Two heater leads at 230 V rise through the underside of a furnace body, and the sheet's edge must not cut them. Please design the bush that lines the hole.

The hole is 16.5 mm across. It passes through two stainless sheets that are 2.5 mm thick together, counting the small gap between them. The inner sheet is curved to a radius of 208.5 mm. The leads are 6 mm² furnace wire, about 9 mm across as a pair, and are drawn up through the bush before their terminals are crimped on.

The bush goes in from above, inside the body. A steel web stands 17.8 mm from the hole's centre on the outside when cold, and up to 2.2 mm nearer when hot. I expect the sheet to run at 110 to 150 °C in dry air. The leads only rub and tug lightly. Quantity: 120 a year.

This bush must insulate, stay hard at 150 °C and give the leads a smooth edge. Steatite does all three. It is dry-pressed and used as fired, so the flange, shank and bore all lie along the pressing direction.

The bore is 11 mm, which leaves 1 mm round the 9 mm pair, and its mouths are chamfered by 0.5 mm. The shank is 16 mm across in the 16.5 mm hole. If firing leaves it 1% large, it grows by 0.16 mm and still enters. That makes the wall 2.5 mm.

A flange, 20 mm across and 3 mm thick, rests on the inner sheet and laps the hole by 1.75 mm all round, so the bush cannot drop through. The shank is 10 mm long and stands about 7 mm out below the sheets. A push-on clip grips it there, so the ceramic needs no groove or thread.

The model, in CadQuery:

```python
"""Lead bush, drawn upside down: the flange's seat is z = 0, and the shank, which points down in the furnace, rises to +Z."""

import cadquery as cq

BUSH_D = 16
BUSH_BORE = 11
BUSH_L = 10
BUSH_FLANGE = (20, 3)
EDGE = 0.5  # chamfer of the bore's mouths and of the outer edges at both ends


def flanged_bush(outside, bore, length, flange, thick):
    return (
        cq.Workplane("XY")
        .circle(outside / 2)
        .extrude(length)
        .faces("<Z")
        .workplane()
        .circle(flange / 2)
        .extrude(thick)
        .faces(">Z")
        .workplane()
        .hole(bore)
        .faces("<Z or >Z")
        .edges()
        .chamfer(EDGE)
    )


result = flanged_bush(BUSH_D, BUSH_BORE, BUSH_L, *BUSH_FLANGE)
```
